The forearm of a robot hangs on this part, which joins it to the roll reducer. Distances x run along the roll axis, in mm.
- Reducer output at x = 62: recess 17 across and 2 deep; six M4 threads on a 27 circle, first at 0°; two 3 mm dowels on the same circle, first at 30°.
- Forearm face at x = 106: bore 68, 5 deep; four M4 screws on a 76 circle, first at 45°, and a 3 mm dowel at 0°. A sleeve's 2 mm lip, with a 68.2 bore, is clamped in the same joint.
- Five leads coil round the part and come as near as radius 22 when it turns. They leave through a rubber insert, 25 × 7, at radius 27 and 90°.
- Bending of 19 N m at rest, and 26 N m of torque at peak. The tool hangs 400 beyond the reducer and must sag as little as possible.
- 800 a year.

The leads limit the outside to 43 mm. The inside is 36 mm, because M4 heads on a 27 mm circle need 13.5 + 3.5 = 17 mm of radius. What remains is a tube with a 3.5 mm wall.

Stress is no issue: 19 N m on 3,970 mm³ is 5 MPa. Sag decides the material. Over the 37 mm between the joints the tube tilts by 0.00004 rad, or about 0.02 mm at the tool. In aluminium it would be three times that, so I turn it from C45 bar and blacken it.

A 16.96 mm pilot centres it on the reducer, whose screws clamp a 5 mm floor. The dowels there run in radial slots, so they don't fight the pilot. At the other end an 84 × 5 mm flange and a 67.96 mm spigot carry the forearm, and the spigot also centres the sleeve. The lead insert's slot lies between tube and spigot.

CAD program (CadQuery, mm):

```python
"""Roll shaft. The roll axis is Z here, so z is the brief's x; angles run from X towards Y."""

import cadquery as cq

LEAD = 0.5  # lead-in chamfer on bores and spigots
PLAY = 0.04  # comes off a spigot's diameter
CLEARANCE = {3: 3.4, 4: 4.5, 5: 5.5, 6: 6.6, 8: 9}
SIZE_17_LENGTH, SIZE_17_OUT_SCREWS, SIZE_17_OUT_DOWELS = 26, (27, 4, 6, 0), (27, 30)
ROLL_ADAPTER = 4
DOWEL_D = 3
DOWEL_SLOT, DOWEL_HOLE = 4.5, 3.1  # a dowel is tight in one piece, and clocks the others by a slot of this length or a hole of this size
ROLL_WALL = (24, 32)
LEAD_SLOT = (25, 7)
LEADS_OUT = (27, 90)
SLEEVE_LIP = 2
ROLL_TUBE, ROLL_FLANGE, ROLL_SPIGOT, ROLL_CIRCLE = (43, 36), (84, 5), (68, 4), 76
ROLL_PILOT, ROLL_VENT = 17, 13
COLLAR_X = 106

ROLL_FACE = ROLL_WALL[1] + ROLL_ADAPTER + SIZE_17_LENGTH
ROLL_BACK = COLLAR_X - SLEEVE_LIP - ROLL_FLANGE[1]
ROLL_FRONT = COLLAR_X + ROLL_SPIGOT[1]
ROLL_WEB = 5


def level(z):
    return cq.Workplane("XY", origin=(0, 0, z))


pilot = level(ROLL_FACE - 1.8).circle((ROLL_PILOT - PLAY) / 2).extrude(1.8 + ROLL_WEB).faces("<Z").edges().chamfer(LEAD)
tube = level(ROLL_FACE).circle(ROLL_TUBE[0] / 2).extrude(ROLL_BACK - ROLL_FACE).faces("<Z").edges().chamfer(LEAD)
flange = level(ROLL_BACK).circle(ROLL_FLANGE[0] / 2).extrude(ROLL_FLANGE[1]).edges("%CIRCLE").chamfer(LEAD)
spigot = (
    level(COLLAR_X - SLEEVE_LIP)
    .circle((ROLL_SPIGOT[0] - PLAY) / 2)
    .extrude(SLEEVE_LIP + ROLL_SPIGOT[1])
    .faces(">Z").edges().chamfer(LEAD)
)

shaft = (
    tube.union(pilot).union(flange).union(spigot)
    .cut(level(ROLL_FACE + ROLL_WEB).circle(ROLL_TUBE[1] / 2).extrude(ROLL_FRONT - ROLL_FACE))
    .cut(level(ROLL_FACE - 3).circle(ROLL_VENT / 2).extrude(ROLL_WEB + 5))
    .faces(">Z").edges(cq.selectors.RadiusNthSelector(0)).chamfer(LEAD)
)

circle, screw, count, first = SIZE_17_OUT_SCREWS
output_holes = level(ROLL_FACE - 1).polarArray(circle / 2, first, 360, count).circle(CLEARANCE[screw] / 2).extrude(ROLL_WEB + 2)
flange_holes = level(ROLL_BACK - 1).polarArray(ROLL_CIRCLE / 2, 45, 360, 4).circle(CLEARANCE[4] / 2).extrude(ROLL_FLANGE[1] + 2)
collar_pin_hole = level(ROLL_BACK - 1).center(ROLL_CIRCLE / 2, 0).circle(DOWEL_HOLE / 2).extrude(ROLL_FLANGE[1] + 2)

# Radial slots for the two dowels in a reducer's output: its pilot centres the joint, and the dowels only clock it.
dowel_slots = (
    level(ROLL_FACE - 1)
    .polarArray(SIZE_17_OUT_DOWELS[0] / 2, SIZE_17_OUT_DOWELS[1], 360, 2)
    .slot2D(DOWEL_SLOT + PLAY, DOWEL_D + PLAY)
    .extrude(ROLL_WEB + 2)
)

# The slot for the wrist's leads, square to its radius.
shaft_slot = (
    level(ROLL_BACK)
    .transformed(rotate=(0, 0, LEADS_OUT[1]))
    .center(LEADS_OUT[0], 0)
    .slot2D(*LEAD_SLOT, angle=90)
    .extrude(ROLL_FRONT - ROLL_BACK + 1)
)

result = shaft.cut(output_holes).cut(flange_holes).cut(collar_pin_hole).cut(dowel_slots).cut(shaft_slot)
```
